An electrical cabinet on the rear deck of a tunnel sprayer is hosed down and showered with rebound, and it needs a top. The cabinet is a welded box of 3 mm sheet, 580 mm wide and 220 mm deep, open above; its front lid stands 6.2 mm proud with its upper edge 2 mm below the box's rim, and a cable entry plate stands 8 mm proud of one side, with its upper edge 285 mm and its lowest cable 510 mm below the rim. Nothing is mounted on the top, and the yearly need is 60.

The top must be tight, and it must also keep falling water off the lid's upper joint and the cable entries.

A flat sheet 700 x 240 mm covers the box with 10 mm to spare at front and back, and 60 mm at both sides. At the front it reaches 3.8 mm past the lid, so drips fall clear of that joint. With 10 mm at the sides too, it would reach only 2 mm past the entry plate, 285 mm above it: once the machine leans by 0.4°, drips would land on the plate, and the cable entries wouldn't be sheltered. With 60 mm it reaches 52 mm past the plate. On a slope of 10% drips stray 51 mm on the 510 mm down to the lowest cable, so they miss even that entry. The lid ends 2 mm below the rim and can be taken straight off forwards.

The sheet is 3 mm S235 like the box, so the two weld evenly, and a continuous seam seals them. It is laser-cut without folds or holes. Its corners stand out 1.7 m above the ground, at head height for whoever opens the lid, and square ones could cut: they are rounded to 10 mm, and the edges are deburred. As the overhang is equal on opposite sides, it can't be fitted the wrong way round.

The part in build123d (millimetres):

```python
"""Cabinet roof."""

from build123d import *

CABINET_SIZE = (580, 580, 220)
CABINET_T = 3

xs = CABINET_SIZE[2] + 20
ys = CABINET_SIZE[0] + 120  # it shelters the cable entries on a slope of 10%
t = CABINET_T

with BuildPart() as cut:
    with BuildSketch():
        RectangleRounded(xs, ys, 10)  # the corners stand out at head height
    extrude(amount=t)

result = cut.part
```
